On two of a shaker's crankshafts, a weight must cancel part of the pull of the orbiting table.

Heights start at the shaft's collar, radii at its axis.

- Unbalance: 890 g·mm within 5%, directly opposite the crank pin.
- The shaft's seat is 15.97 mm across and 18.5 mm long. On the crank pin's side it has a flat, 7 mm from the axis and 7 mm long, centred 5 mm above the collar.
- A fixed plate comes within 31 mm of the axis. Moving parts pass 20 mm above the collar.
- Speed up to 1,200 rpm; the weight must not slip round or climb.
- Yearly need: 6,000.

Nearly all the metal should lie on one side and far out. A hub of 28 mm diameter therefore carries a 120° sector of 28 mm radius, which stays 3 mm inside the fixed plate's limit. At 12 mm thick and 6.8 g/cm³, the sector outside the hub gives (28³ − 14³) / 3 × 1.732 × 12 × 0.0068 = 905 g·mm, within 2% of the target.

The outline is the same at every height and has no undercut. It can be pressed and sintered from steel powder in one level, which suits 6,000 a year. The sector's corners are rounded to 3 mm.

The bore is 16 mm. An M4 set screw enters the hub 5 mm up, on the side away from the sector, and bears on the shaft's flat. It holds the weight by its angle as well as its height. The hub's 6 mm wall gives the thread its length.

The part in CadQuery (millimetres):

```python
"""Counterweight."""

import math
import cadquery as cq


SEAT_D = 16
SET_Z = 5
WEIGHT_HUB_D = 28
WEIGHT_ARC = 120
IDLER_WEIGHT = (28, 12)


def set_screw_hole(z):
    return cq.Workplane("YZ", origin=(0, 0, z)).circle(4 / 2).extrude(WEIGHT_HUB_D / 2 + 1)


def counterweight_outline():
    radius = IDLER_WEIGHT[0]
    hub_radius = WEIGHT_HUB_D / 2
    half_arc = math.radians(WEIGHT_ARC / 2)
    x, y = -math.cos(half_arc), math.sin(half_arc)
    return (
        cq.Workplane("XY")
        .moveTo(hub_radius * x, hub_radius * y)
        .lineTo(radius * x, radius * y)
        .threePointArc((-radius, 0), (radius * x, -radius * y))
        .lineTo(hub_radius * x, -hub_radius * y)
        .threePointArc((hub_radius, 0), (hub_radius * x, hub_radius * y))
        .close()
    )


weight = (
    counterweight_outline()
    .extrude(IDLER_WEIGHT[1])
    .edges("|Z")
    .fillet(3)
    .faces(">Z")
    .workplane(origin=(0, 0, 0))
    .hole(SEAT_D)
    .cut(set_screw_hole(SET_Z))
)

result = weight
```
